At 38,000 rpm and up to 2.5 mN m, this gear takes the drive off a small coreless motor whose bearings must not see any pressing force. The shaft is 1.0 mm thick and stands 1.7 above the motor's face; its last 1.0 mm has a flat 0.4 from the axis. The mating wheel has 26 teeth of module 0.3, 20°, shifted by -0.6. Its axis is 5.1 mm away, and its 0.8 mm face starts 0.8 above the motor's face and can float 0.1 higher. The motor is glued into its pocket with 0.02 of play a side, so the centres vary. A pocket 3.6 across and 1.9 high surrounds the gear, and 3,000 are needed a year.

Centres of 5.1 mm at module 0.3 leave 8 teeth for this side. At 20° they would be undercut below a shift of 0.53, so I use 0.6, which also matches the wheel. The tip is turned down to 3.27 mm to leave the teeth a land, and it clears the pocket by 0.16.

The bore is a D, 1.02 across with its flat at 0.41. It slips on by hand and is bonded, so no force goes through the motor, and the flat carries the torque. It also keeps the gear from sliding down onto the motor. A lead-in faces the motor.

Bonded flush with the shaft's end, a face of 1.0 mm covers the wheel through its 0.1 float. The flat alone doesn't set this: the lead-in lets the gear slide 0.11 too far, which would leave the top 0.11 of the floated wheel bare. So the glue cures with the gear and the shaft's end both resting on a flat PTFE plate, motor uppermost. The teeth are thinned by 0.04 because the glued motor sets the centres.

Tooth load is only 2.5 / 1.2 = 2.1 N, but the speed is high, so the material is 42CrMo4: turned, broached, then hobbed straight through. About 0.5 mm of metal remains between bore and tooth roots.

The model, in FreeCAD:

```python
"""Motor pinion, drawn upside down: z = 0 is the end flush with the shaft's end, and z runs toward the motor."""

import math
import FreeCAD as App
import Part
from FreeCAD import Vector

MOTOR_BACKLASH = 0.04  # taken off each gear's teeth; more where the bonded motor sets the centres


class Gear:
    def __init__(self, teeth, shift, face, backlash):
        self.teeth, self.shift, self.face, self.backlash = teeth, shift, face, backlash


MODULE, PRESSURE_ANGLE = 0.3, 20
MOTOR_PINION = Gear(8, 0.6, 1, MOTOR_BACKLASH)
TOPPING = 0.09  # off a pinion's tip diameter, which leaves its teeth a land


def tip_d(gear):
    return MODULE * (gear.teeth + 2 + 2 * gear.shift) - TOPPING * (gear.shift > 0)


GEAR_CHAMFER = 0.1
GLUE_PLAY = 0.02  # a side round the motor, and in all in its pinion
MOTOR_SHAFT_D = 1
MOTOR_FLAT = 0.4  # from the shaft's axis; the round shaft below the flat stops the pinion, but only 0.11 inside its lead-in
PINION_BORE_D, PINION_FLAT = MOTOR_SHAFT_D + GLUE_PLAY, MOTOR_FLAT + GLUE_PLAY / 2


def polar(radius, degrees):
    return Vector(radius * math.cos(math.radians(degrees)), radius * math.sin(math.radians(degrees)), 0)


def d_shape(diameter, flat):
    """A circle with a flat on its +x side."""
    half = math.sqrt((diameter / 2) ** 2 - flat ** 2)
    top, bottom = Vector(flat, half, 0), Vector(flat, -half, 0)
    arc = Part.Arc(top, Vector(-diameter / 2, 0, 0), bottom).toShape()
    return Part.Face(Part.Wire([arc, Part.makeLine(bottom, top)]))


def tooth_gaps(gear):
    """The involute gaps of a gear, as a hob cuts them; a tooth stands on +x."""
    pitch_r, pressure = MODULE * gear.teeth / 2, math.radians(PRESSURE_ANGLE)
    base_r, root_r = pitch_r * math.cos(pressure), pitch_r + MODULE * (gear.shift - 1.25)
    thickness = MODULE * (math.pi / 2 + 2 * gear.shift * math.tan(pressure)) - gear.backlash

    def half_gap(r):
        roll = math.acos(min(base_r / r, 1))
        return 180 / gear.teeth - math.degrees(thickness / 2 / pitch_r + math.tan(pressure) - pressure - math.tan(roll) + roll)

    start_r, end_r = max(base_r, root_r), tip_d(gear) / 2 + 0.05 * MODULE
    radii = [start_r + (end_r - start_r) * share for share in (0, 0.1, 0.3, 0.65, 1)]
    lower = [polar(r, -half_gap(r)) for r in radii]
    upper = [polar(r, half_gap(r)) for r in reversed(radii)]
    outside = Vector(end_r + MODULE, 0, 0)
    root_lower, root_upper = polar(root_r, -half_gap(start_r)), polar(root_r, half_gap(start_r))
    curves = [Part.Arc(root_upper, Vector(root_r, 0, 0), root_lower)]
    if root_r < base_r:
        curves.append(Part.LineSegment(root_lower, lower[0]))
    curves += [
        Part.Arc(*lower[:3]),
        Part.Arc(*lower[2:]),
        Part.LineSegment(lower[-1], outside),
        Part.LineSegment(outside, upper[0]),
        Part.Arc(*upper[:3]),
        Part.Arc(*upper[2:]),
    ]
    if root_r < base_r:
        curves.append(Part.LineSegment(upper[-1], root_upper))
    gap = Part.Face(Part.Wire([curve.toShape() for curve in curves]))
    return [gap.rotated(Vector(0, 0, 0), Vector(0, 0, 1), (i + 0.5) * 360 / gear.teeth) for i in range(gear.teeth)]


face, mouth_r = MOTOR_PINION.face, PINION_BORE_D / 2 + GEAR_CHAMFER
part = Part.makeCylinder(tip_d(MOTOR_PINION) / 2, face)
part.rotate(Vector(0, 0, 0), Vector(0, 0, 1), 180 / MOTOR_PINION.teeth)  # puts the seam in a gap, clear of the teeth
for gap in tooth_gaps(MOTOR_PINION):
    part = part.cut(gap.extrude(Vector(0, 0, face)))
part = part.cut(d_shape(PINION_BORE_D, PINION_FLAT).extrude(Vector(0, 0, face)))  # slips on the flatted shaft, and is bonded there
lead_in = mouth_r - MOTOR_FLAT
part = part.cut(Part.makeCone(MOTOR_FLAT, mouth_r, lead_in, Vector(0, 0, face - lead_in)))

result = part
Part.show(result)
```
